- Job: one of two side members of the frame of a hand-cranked fruit crusher. It lies on the rim of a pail and carries the roller bearings.
- Datum: middle of its length.
- Top face: bearing blocks 20 mm wide, held by M5 screws at 0 and 50 mm either side.
- Underside: rubber feet on M5 screws, at 126 or 138 mm either side, as the user chooses.
- Inner face: two steel cross members, 25 mm wide and 20 mm high, join it permanently at 86.5 mm either side, flush above and below.
- Ends: a plastic plug, pressed into the 16 mm square bore, covers each.
- Load: up to 460 N down at the middle, with the rim supporting it 126 mm either side.
- Stored length of the machine: 550 mm at most.
- Outdoors, wet with fruit juice, hosed.
- 20,000 a year.

The load gives 460 x 252/4 = 29 N m at the middle. I take 20 x 20 x 2 mm square tube in mild steel. It matches the cross members' height and the blocks' width, and sees about 50 MPa at the middle screw hole, against 235 MPa yield.

A 2 mm wall is too thin for M5 threads, so each screw position gets a hole for a countersunk rivet nut: 7 mm, opened to 9 mm at the surface so that the nut's head lies flush. There are three on top and four below, each through one wall only. The two foot positions on each side are 12 mm apart, which leaves 3 mm between countersinks.

The tube is sawn to 462 mm, drilled in a jig, welded to the cross members and powder coated.

The part in CadQuery (millimetres):

```python
"""Rail."""

import cadquery as cq

TUBE, TUBE_R = 20, 2.5
TUBE_WALL = 2
RAIL_L = 462
FOOT_X = 126
PAIL_FOOT_X = 138  # outer nuts for the same feet: a 5 gallon pail's rim, 300 to 310, goes between them and the rails bear on it
RIVET_NUT_D = 7
RIVET_NUT_HEAD = 9
BLOCK_SCREW_PITCH = 50
BLOCK_SCREWS_X = (-BLOCK_SCREW_PITCH, 0, BLOCK_SCREW_PITCH)
SIDES = (-1, 1)


def tube(width, length):
    """A length of the frame's tube along x."""
    bore = (
        cq.Workplane("XY")
        .box(length, width - 2 * TUBE_WALL, TUBE - 2 * TUBE_WALL)
        .edges("|X")
        .fillet(TUBE_R - TUBE_WALL)
    )
    return cq.Workplane("XY").box(length, width, TUBE).edges("|X").fillet(TUBE_R).cut(bore)


rail = (
    tube(TUBE, RAIL_L)
    .faces(">Z")
    .workplane(origin=(0, 0, 0))
    .pushPoints([(x, 0) for x in BLOCK_SCREWS_X])
    .cskHole(RIVET_NUT_D, RIVET_NUT_HEAD, 90, depth=TUBE / 2)
    .faces("<Z")
    .workplane(origin=(0, 0, 0))
    .pushPoints([(s * x, 0) for s in SIDES for x in (FOOT_X, PAIL_FOOT_X)])
    .cskHole(RIVET_NUT_D, RIVET_NUT_HEAD, 90, depth=TUBE / 2)
)

result = rail
```
